Steel straps run along both long sides of a row of six battery cells. The cells' aluminium cans may stand at different potentials, up to 19.2 V apart, so each side needs an insulating liner.

Datum is the centre of the row's side, in millimetres. The six cells are 71.7 wide with gaps of 2.8, so the row is 444.2 long; it is 204.6 high. At each end stands an aluminium end plate whose side is 0.5 proud of the cells. The straps are 19.05 wide, run at 57 above and below the middle, and lie on the end plates. On the rear side a heating mat of 430 x 80, centred, must warm the cells through the liner with 120 W.

The case is dry, from -15 to about 52 °C, and the liner must not feed a fire. Two go into each battery: 60,000 a year.

Insulation at 19 V takes very little thickness; the film has to survive the straps and let heat through. I choose flame-retardant polycarbonate, 0.5 mm thick, with adhesive on one side. A steel-rule die cuts it.

One piece of 444.2 x 204.6 covers the whole side, gaps included. Six single pieces would leave five open joints under each strap.

With 0.5 mm the liner comes level with the end plates, so the straps run straight from plate to plate and rest on film along the way. A thicker one would push them outward.

Thin film also suits the heater. With 0.2 W/mK for polycarbonate, 120 W x 0.0005 m / (0.2 x 0.43 x 0.08 m2) gives a drop of 9 K across it; at 1 mm it would be 17. The corners are R2.

CAD program (CadQuery, mm):

```python
"""Side liner."""

import cadquery as cq

CELL_T = 71.7
CELL_H = 204.6
CELL_COUNT = 6
CELL_GAP = 2.8
FILM_T = 0.5
CELL_PITCH = CELL_T + CELL_GAP
CELL_X = [(k - (CELL_COUNT - 1) / 2) * CELL_PITCH for k in range(CELL_COUNT)]
ROW_END = CELL_X[-1] + CELL_T / 2

w = 2 * ROW_END
h = CELL_H
t = FILM_T
r = 2

result = (
    cq.Workplane("XY")
    .box(w, h, t, centered=(True, True, False))
    .edges("|Z")
    .fillet(r)
)
```
